When the finger actuators of a rehabilitation glove close the hand, they lift the cloth panel on its back at the knuckles, with about 25 N in all. One piece round the palm has to hold the panel down.

Datum: the middle of the knuckles on the back of the hand. The piece must:

- join the panel's underside 35 mm toward the thumb and 14 mm toward the wrist, between thumb and index finger, where the panel slopes 20° toward the palm;
- join it again 29 mm toward the little finger and 28 mm toward the wrist;
- go round a hand 27 mm thick;
- leave most of the palm bare, so that the wearer feels what is held;
- let a stiff hand slip in without a fastener;
- be soft against skin.

We need 30,000 a year.

The strap has to stretch for a stiff hand and then hold 12 to 13 N in each leg. Foam-backed stretch fabric, 2 mm thick, does the first and pads the skin, but alone it does not hold the panel down. It is die cut flat in one piece and sewn at both ends, so there is nothing to fasten.

A width of 18 mm leaves most of the palm bare. It puts 12.5 N on 36 mm² of cloth, about 0.35 N/mm².

The cloth bears that, but alone it stretches too far. With a modulus of roughly 1 to 2 N/mm² it gives 17 to 35%, or 25 to 50 mm on the 144 mm between the seams, and the panel lifts by half of that, 12 to 25 mm. So a woven polyester tape, 10 x 0.5 mm and 172 mm long, lies loose along its outside and is caught 6 mm deep in both end seams. At rest it stands up to 2.3 mm off the strap, at the edges of the hand. The tape draws tight after about 9 mm of stretch and keeps the lift to about 5 mm; each 0.1 mm by which it squeezes the foam adds 0.3 mm.

The same 9 mm is all the stretch that a stiff hand then has to slip in: the opening grows from 27 to about 31 mm. Whether that is enough is open, and must be tried on stiff hands before the tape's length is settled. Each 2 mm of tape adds 1 mm to the opening, but also 1 mm to the lift.

The blank is about 156 mm long: a turn round the thumb side of the hand, a straight run of 58 mm across the palm, a turn round the other edge, and 6 mm at each end to sew under the panel. The turns have an inside radius of 13.5 mm, half the hand's thickness.

The two joints differ by 14 mm toward the wrist, so the blank is cut on a slant. A straight strip would twist there and press with one edge.

The model, in CadQuery, draws cloth and slack tape as one solid, joined at the end seams:

```python
"""Palm strap, with the woven tape that limits its stretch.

The origin lies on the panel's underside, 35 mm from the datum toward the thumb, in line with the knuckles.
X points to the thumb side and slopes 20 degrees toward the palm with the panel, Y to the fingers, Z out of the back.
"""

import math
import cadquery as cq

CLOTH = 2  # foam rubber faced with stretch jersey


class Fold:
    def __init__(self, start, radius, angle):  # start in the flat, radius of the middle layer, angle toward the inside
        self.start, self.radius, self.angle = start, radius, angle


PANEL_FOLDS = [Fold(-48, 9, 50), Fold(23, 14, 20), Fold(50, 9, 50)]
STRAP_R, STRAP_FROM, STRAP_TO, STRAP_LAP, STRAP_W, STRAP_Y = 14.5, 35, -29, 6, 18, (-14, -28)
# Woven polyester, 172 long and slack at rest: its turns stand out to the sides, and the end seams press it into the cloth
TAPE_W, TAPE_T, TAPE_R, TAPE_OUT, TAPE_DEEP = 10, 0.5, 15.65, 2.4, 0.1


def pos(x=0, y=0, z=0):
    return cq.Location((x, y, z))


def arc(radius, angle):
    """The move along an arc that starts along X and curls toward -Z."""
    return pos(z=-radius) * cq.Location((0, 0, 0), (0, 1, 0), angle) * pos(z=radius)


def fold_length(fold):
    return fold.radius * math.radians(abs(fold.angle))


def on_cloth(folds, s, thick=CLOTH):
    """Where the outer face of folded cloth lies at s in the flat. It lies level at s = 0."""
    def walk(to):
        done = min(folds[0].start, 0)
        place = pos(done)
        for fold in folds:
            if to > fold.start:
                part = min(to - fold.start, fold_length(fold))
                radius = math.copysign(fold.radius, fold.angle) + thick / 2
                place = place * pos(fold.start - done) * arc(radius, fold.angle * part / fold_length(fold))
                done = fold.start + part
        return place * pos(to - done)
    return walk(0).inverse * walk(s)


def width_at(flat, s):
    crossings = [a[1] + (b[1] - a[1]) * (s - a[0]) / (b[0] - a[0]) for a, b in zip(flat, flat[1:] + flat[:1])
                 if a[0] != b[0] and min(a[0], b[0]) - 1e-6 <= s <= max(a[0], b[0]) + 1e-6]
    return min(crossings), max(crossings)


def section(flat, folds, s, thick):
    """The outline of the folded cloth, cut across at s in the flat."""
    y0, y1 = width_at(flat, s)
    points = [(0, y0, 0), (0, y1, 0), (0, y1, -thick), (0, y0, -thick)]
    return cq.Wire.makePolygon([cq.Vector(*p) for p in points], close=True).moved(on_cloth(folds, s, thick))


def folded(flat, folds, thick=CLOTH):
    """A die-cut blank, laid over folds that run along Y. It is sewn flat, and the hand gives it these folds"""
    marks = [min(p[0] for p in flat), *(s for f in folds for s in (f.start, f.start + fold_length(f))), max(p[0] for p in flat)]
    cloth = cq.Workplane("XY")
    for k, (a, b) in enumerate(zip(marks, marks[1:])):
        if k % 2:
            steps = 2 + int(abs(folds[k // 2].angle) / 10)
            stations = [a + (b - a) * i / steps for i in range(steps + 1)]
            cloth = cloth.union(cq.Workplane(obj=cq.Solid.makeLoft([section(flat, folds, s, thick) for s in stations])))
        elif b - a > 0.01:
            (a0, a1), (b0, b1) = width_at(flat, a), width_at(flat, b)
            stretch = (
                cq.Workplane(cq.Plane(on_cloth(folds, a, thick)))
                .polyline([(0, a0), (b - a, b0), (b - a, b1), (0, a1)])
                .close()
                .extrude(-thick)
            )
            cloth = cloth.union(stretch)
    return cloth


STRAP = on_cloth(PANEL_FOLDS, STRAP_FROM) * pos(z=-CLOTH)


def strap_pattern(wide=STRAP_W, radius=STRAP_R, thick=CLOTH, out=0, deep=0):
    """From the web of the thumb slantwise across the palm to the edge of the hand.

    out: how far both turns stand out to the sides; deep: how far the ends lie under the panel's underside.
    """
    inward = -radius - thick / 2 - deep
    span = cq.Vector(*(STRAP * pos(out, 0, inward)).toTuple()[0]) - cq.Vector(STRAP_TO - out, 0, inward - CLOTH)
    sag = math.degrees(math.atan2(-span.z, span.x))
    first = Fold(out, radius, 180 + sag - PANEL_FOLDS[1].angle)
    second = Fold(out + fold_length(first) + span.Length, radius, 180 - sag)
    last = second.start + fold_length(second) + out
    rows = [(-STRAP_LAP, STRAP_Y[0]), (out, STRAP_Y[0]), (out + fold_length(first), STRAP_Y[0] - 6), (second.start, STRAP_Y[1]),
            (last + STRAP_LAP, STRAP_Y[1])]
    return [(s, y - wide / 2) for s, y in rows] + [(s, y + wide / 2) for s, y in rows[::-1]], [first, second]


palm_strap = folded(*strap_pattern())
palm_tape = folded(*strap_pattern(TAPE_W, TAPE_R, TAPE_T, TAPE_OUT, TAPE_DEEP), TAPE_T)

result = palm_strap.union(palm_tape.translate((0, 0, -TAPE_DEEP)))
```
